A spraying drone's battery hangs in a sheet-metal guide, and this plate carries that guide and joins the two rear corner blocks from below. Positions are mm behind the aircraft's middle / to each side. The guide is lowered through the plate from above. It is 187 mm wide, spans 132 to 202, and rests on flanges with M4 screws at 149 and 185/107; pack and foam load it with up to 190 N. The pack itself fills 132.7 to 215.7/91.5. The blocks take M4 screws at 137/171 and 163/146.5 and 6 mm pins at 143/185 and 190.2/138.4, and pull outward with 1.3 kN each at full thrust. Legs need M5 screws at 236.4/96.2 and 248/102.1, and a tray below M3 screws at 166/118 and 268/40. The tank ends at 124. It works outdoors in spray; 500 a year.

The battery takes the middle out of this plate, so the question is where the arms' pull goes. I use 2 mm 5052-H32, laser-cut and anodised.

The window is 85.5 x 191 mm. That leaves 2 mm on each side of the guide and just under 1 mm behind the pack. Behind it, a band 81.5 mm wide links left and right and shares the pull. In front, a strip 5 mm wide stays between battery and tank. So thin a strip would buckle if it were squeezed, but here thrust only stretches it.

The guide's flanges lie on top of the plate, so its load presses on the sheet and the screws only locate it. They enter self-clinching M4 nuts pressed in from below, and the tray's screws, which come from below, enter M3 ones pressed in from above, since 2 mm holds too little thread. Their holes are drilled to size after the laser. The nuts go in after anodising. Outside corners are rounded to 3 mm.

The part in OpenSCAD (millimetres):

```openscad
// Rear floor.

$fn = 96;

ARM_ANGLE = 51;
REAR_Z = 415;
PIN_X = 143;
PIN_Y = 185;
PIN_AHEAD = 6.5;
PIN_ASIDE = 31;
PIN_D = 6;
SIDES = [-1, 1];
BLOCK_H = 60;
DECK = 2;
DECK_X0 = 131;
DECK_SCREWS = [[137, 171], [163, 146.5]];
CATCH_B = -35;
SKID_Y = 169;
SKID_LEAN = 11;
LEG_RAKE = 20.5;
FOOT_D = 36;
SKID_HEEL = 379;  // x in the skid's plane
LEG_SCREWS = [-4, 9];
TRAY_SCREWS = [[166, 118], [268, 40]];
BAY_X0 = 132;
BAY_X1 = 216;
BAY_W = 184;
GUIDE_X = 167;
GUIDE_SCREWS = [[-18, 107], [18, 107]];
CLINCH_3 = 4.2;  // self-clinching nuts: hole
CLINCH_4 = 5.4;
eps = 0.01;

// The catch, from the pin: x along the arm, y toward the pin
catch_along = -PIN_AHEAD;
catch_aside = CATCH_B - PIN_ASIDE;
CATCH = [
    PIN_X + catch_along * cos(ARM_ANGLE) - catch_aside * sin(ARM_ANGLE),
    PIN_Y + catch_along * sin(ARM_ANGLE) + catch_aside * cos(ARM_ANGLE)
];

// The underside of the deck.
deck_z = REAR_Z - BLOCK_H / 2 - DECK;

// Under the deck, with the screws along the way that the leg splays.
leg_rise = (deck_z - FOOT_D / 2) / cos(SKID_LEAN);
leg_top = [SKID_HEEL - leg_rise * tan(LEG_RAKE), SKID_Y - leg_rise * sin(SKID_LEAN)];
leg_splay = atan2(cos(LEG_RAKE) * sin(SKID_LEAN), sin(LEG_RAKE));
leg_screws = [for (x = LEG_SCREWS) leg_top + x * [cos(leg_splay), sin(leg_splay)]];

GUIDE_POSTS = [for (p = GUIDE_SCREWS) [GUIDE_X + p[0], p[1]]];
TAIL_DECK = [[214, 138], [256, 124], [298, 88]];

// An anticlockwise outline from its +y half, which runs toward +x.
function both_sides(half) = concat(
    [for (p = half) [p[0], -p[1]]],
    [for (i = [len(half) - 1 : -1 : 0]) half[i]]
);

// Rounds every corner, outer and inner.
module rounded(r) {
    offset(r = -r) offset(delta = r)
        offset(r = r) offset(delta = -r)
            children();
}

module mirrored_holes(d, spots) {
    for (p = spots, s = SIDES)
        translate([p[0], s * p[1], -eps])
            cylinder(d = d, h = DECK + 2 * eps);
}

// The deck plate about the middle of the aircraft: far is the +y half of its outline beyond the corner block.
module plate(far) {
    half = concat([
        [DECK_X0 - 5, 110],
        [DECK_X0, 116],
        [DECK_X0, 186],
        [PIN_X - 4, PIN_Y + 6.5],
        [PIN_X + 6, PIN_Y + 4.5],
        CATCH + [6, 7]
    ], far);
    linear_extrude(DECK)
        rounded(3)
            polygon(both_sides(half));
}

module bay() {
    x0 = BAY_X0 - 1;
    x1 = BAY_X1 + 0.5;
    width = BAY_W + 7;
    translate([x0, -width / 2, -eps])
        linear_extrude(DECK + 2 * eps)
            offset(r = 4) offset(delta = -4)
                square([x1 - x0, width]);
}

difference() {
    plate(TAIL_DECK);
    bay();
    mirrored_holes(PIN_D + 0.2, [[PIN_X, PIN_Y], CATCH]);
    mirrored_holes(4.5, DECK_SCREWS);
    mirrored_holes(5.5, leg_screws);
    // Drilled to size, for pressed-in nuts and studs.
    mirrored_holes(CLINCH_3, TRAY_SCREWS);
    mirrored_holes(CLINCH_4, GUIDE_POSTS);
}
```
